Four short level supports a machine, 160 a year, are wanted behind a dredger's stone screen. The screen stands 26.3 in front of a solid wall. In the wall's middle is the suction port, which ends 62 from the centre line; upright end ribs have their inner faces at 167.2. Water from the outer holes must flow inward to the port between screen and wall. The screen's 23 mm holes lie in level rows 24.25 apart, and the supports come midway between rows, two on each side. A stone jammed by the auger can press on any spot with 4.2 kN. Sand passes all the time.

Here the screen has a wall behind it, so the support only has to pass the load straight back. A flat bar on edge does that, 26.3 deep to fill the gap. Under a stone that bears on 23 mm of its length, 4.76 plate takes 4,200 / (23 × 4.76) = 38 MPa, so laser-cut S235 is ample.

Laid level, it runs along the flow and leaves the way to the port open. The strip between two rows of holes is only 1.25 wide, so the bar covers about 1.8 mm of the holes above and below; a thicker one would cost more flow. It is 107 long, from the end rib to 60 off the centre, so all but its last 2 mm stand on solid wall.

The model, in FreeCAD:

```python
"""Screen bar. X runs outward from its inner end, which lies 60 off the centre line; Y runs across the gap between wall and screen, and Z up from its underside."""

import FreeCAD as App
import Part
from FreeCAD import Vector

T5 = 4.76
T8 = 7.94
BACK_U = 197
SCREEN_W = 344
SCREEN_FACE = 236
SCREEN_PITCH = 28
SCREEN_BACK = SCREEN_FACE - T8
SCREEN_RIB_YS = (SCREEN_PITCH, SCREEN_W / 2 - T5 / 2)
SCREEN_BAR_FROM = 60
length = SCREEN_RIB_YS[1] - T5 / 2 - SCREEN_BAR_FROM
width = SCREEN_BACK - BACK_U - T5
thickness = T5

bar = Part.makeBox(length, width, thickness, Vector(0, -width / 2, 0))

result = bar
Part.show(result)
```
